Please close the front of a drone's frame between its upper and lower shells. Datum: the core plate's top face, centre line; y aft, z up.

The shells end at z 44 and z −4, with corners at (±50, −117) and (±67, −100), straight flanks aft of these, and a front bowed out by 4. The core has M3 threads at (±42, −103). The deck's underside lies at z 40 from y −83 aft, and the roof's M3 screws come down through it at (±73, −75.5); they need threads here.

Behind, the front face of each arm hinge runs from (±50.7, −59) to (±82.7, −73.3). Its pin's nut, 7 across flats, sticks out of that face at right angles and ends at (±73.4, −72.2), z 16. The band is lowered into place after the hinges.

Loads are screw pull and knocks. Rain and sun. 150 a year; this is a visible piece in the product's colour.

This is a visible skin that also has to hold the roof's front screws. I print it in PA12 and paint it red. The wall is 1.8 mm, 48 mm high, and follows the shells' outline from seam to seam.

Two tabs, 10 mm wide and 3 mm thick, lie on the core and take its screws. The roof's screws stand outside the flank, so a solid cheek on each side reaches out to x 80. It has a 4 mm hole, 7 mm deep, for a heat-set M3 insert, as a thread in nylon would wear with every opening. The cheek's rear face runs parallel to the hinge, about 1.9 mm away.

The hinge nut would block the band on its way down. A pocket 8.4 mm wide, open below, lets each cheek pass over it and ends well below the insert. The top is cut down to z 40 where the deck lies.

The model, in build123d:

```python
"""Front band. The core's top face, z 0 in the brief, lies at z 391 here; x and y are the same."""

import math
from build123d import *

CLEAR = {2: 2.4, 2.5: 2.9, 3: 3.4, 4: 4.5}
INSERT_D, INSERT_L = 4, 4
PIVOT_Z = 407
FRONT_PIVOT, FRONT_SWEEP = (81, -55), -24
REAR_PIVOT, REAR_SWEEP = (93, 41), 54
WALL = 1.8
BODY_X = 67
NOSE_X = 50
NOSE_Y = -117
NOSE_CROWN = 4
FLANK_Y = -100
HIP_Y = 86
TAIL_X = 57
TAIL_Y = 104
BAND_Z0 = 387
BAND_Z1 = 435
SPONSON_X = 80
SPONSON_Y = (-77, 62)
SPONSON_RAKE = 7.5
SHELL_SCREWS = [(s * 73, y) for y in (-75.5, 59) for s in (1, -1)]
FRONT_BAND_SCREWS = [(42, -103), (-42, -103)]
TAB_T = 3
CORE_Z = 385
CORE_T = 6
CORE_TOP = CORE_Z + CORE_T
DECK_Z = 431
BRACKET_W = 32
PIVOT_NUT = (4, 7, 4)  # high nut UNI 5587 M4: thread, flats and height
PIVOT_END = PIVOT_NUT[2] + 0.4  # the pin's threaded end
NUT_POCKET = (12, 7.1, 1.6)  # keeps the nut from turning
CUT, KEEP = Mode.SUBTRACT, Mode.INTERSECT


def sin(degrees):
    return math.sin(math.radians(degrees))


def cos(degrees):
    return math.cos(math.radians(degrees))


def both_sides(half):
    """A closed outline from its half at positive first coordinates."""
    return half + [(-p[0], *p[1:]) for p in reversed(half)]


HINGES = [Pos(s * x, y, PIVOT_Z) * Rot(0, 0, 90 - s * (90 - sweep)) for (x, y), sweep in ((FRONT_PIVOT, FRONT_SWEEP), (REAR_PIVOT, REAR_SWEEP))
          for s in (1, -1)]
OPEN = (1, -1, -1, 1)  # the side of each hinge, along its own y, where a key reaches the pivot pin; the nut sits on the other


def level(z=0):
    """Sketch in x, y; it grows toward +z."""
    return Plane.XY.offset(z)


def outline(plane, corners):
    """A polygon; a corner's third number is its radius."""
    edges, ends = [], []
    for before, corner, after in zip(corners[-1:] + corners[:-1], corners, corners[1:] + corners[:1]):
        at = Vector(corner[:2])
        back, ahead = (Vector(before[:2]) - at).normalized(), (Vector(after[:2]) - at).normalized()
        radius, half = (corner[2] if len(corner) > 2 else 0), back.get_angle(ahead) / 2
        reach = radius * cos(half) / sin(half)
        ends.append((at + back * reach, at + ahead * reach))
        if radius:
            edges.append(Edge.make_three_point_arc(ends[-1][0], at + (back + ahead).normalized() * (radius / sin(half) - radius), ends[-1][1]))
    edges += [Edge.make_line(a[1], b[0]) for a, b in zip(ends, ends[1:] + ends[:1]) if (a[1] - b[0]).length > 1e-6]
    with BuildSketch(plane) as sketch:
        make_face(edges)
    return sketch.sketch


def panel(plane, a0, a1, b0, b1, radius=0):
    with BuildSketch(plane) as sketch, Locations(((a0 + a1) / 2, (b0 + b1) / 2)):
        if radius:
            RectangleRounded(abs(a1 - a0), abs(b1 - b0), radius)
        else:
            Rectangle(abs(a1 - a0), abs(b1 - b0))
    return sketch.sketch


def discs(plane, diameter, spots=((0, 0),), bore=0):
    with BuildSketch(plane) as sketch, Locations(*spots):
        Circle(diameter / 2)
        if bore:
            Circle(bore / 2, mode=CUT)
    return sketch.sketch


def plan(z, inset=0, lean=0):
    """The body's outline at height z, with the nose drawn back by lean."""
    half = [(NOSE_X - 0.45 * inset, NOSE_Y + inset + lean), (BODY_X - inset, FLANK_Y + 0.4 * inset + lean), (BODY_X - inset, HIP_Y - 0.3 * inset),
            (TAIL_X - 0.6 * inset, TAIL_Y - inset)]
    corners = both_sides(half)
    with BuildSketch(level(z)) as sketch:
        with BuildLine():
            Polyline(*corners)
            ThreePointArc(corners[-1], (0, corners[0][1] - NOSE_CROWN), corners[0])
        make_face()
    return sketch.sketch


def band(y0, y1, cheek, tabs, tab_y, posts, arms):
    """A length of the red band, with a cheek beside each hinge and tabs that lie on the core."""
    with BuildPart() as strip:
        extrude(plan(BAND_Z0), BAND_Z1 - BAND_Z0)
        extrude(plan(BAND_Z0, WALL), BAND_Z1 - BAND_Z0, mode=CUT)
        for x, y in tabs:
            extrude(panel(level(CORE_TOP), x - 5, x + 5, y - math.copysign(5, y), tab_y), TAB_T)
        extrude(panel(level(BAND_Z0), -SPONSON_X, SPONSON_X, y0, y1), BAND_Z1 - BAND_Z0, mode=KEEP)
        for s in (1, -1):
            extrude(outline(level(BAND_Z0), [(s * x, y) for x, y in cheek]), DECK_Z - BAND_Z0)
        extrude(panel(level(DECK_Z), -SPONSON_X, SPONSON_X, SPONSON_Y[0] - SPONSON_RAKE + 1, SPONSON_Y[1] + SPONSON_RAKE - 1), 5, mode=CUT)  # the deck's seat
        extrude(discs(level(CORE_TOP), CLEAR[3], tabs), TAB_T, mode=CUT)
        extrude(discs(level(DECK_Z), INSERT_D, posts), -INSERT_L - 3, mode=CUT)
        for k in arms:  # room for the pivot nuts, open below
            half, reach = PIVOT_NUT[1] / 2 + 0.7, BRACKET_W / 2 - NUT_POCKET[2] + PIVOT_END + 0.5
            extrude(HINGES[k] * panel(level(half + 1), -half, half, 0, -OPEN[k] * reach), BAND_Z0 - PIVOT_Z - half - 1, mode=CUT)
    return strip.part


cheek = [(BODY_X - 0.5, SPONSON_Y[0] - SPONSON_RAKE + 0.3), (SPONSON_X, SPONSON_Y[0]), (SPONSON_X, -74.2), (BODY_X - 0.5, -68.2)]

result = band(NOSE_Y - 10, -70, cheek, FRONT_BAND_SCREWS, NOSE_Y - 0.2, SHELL_SCREWS[:2], (0, 1))
```
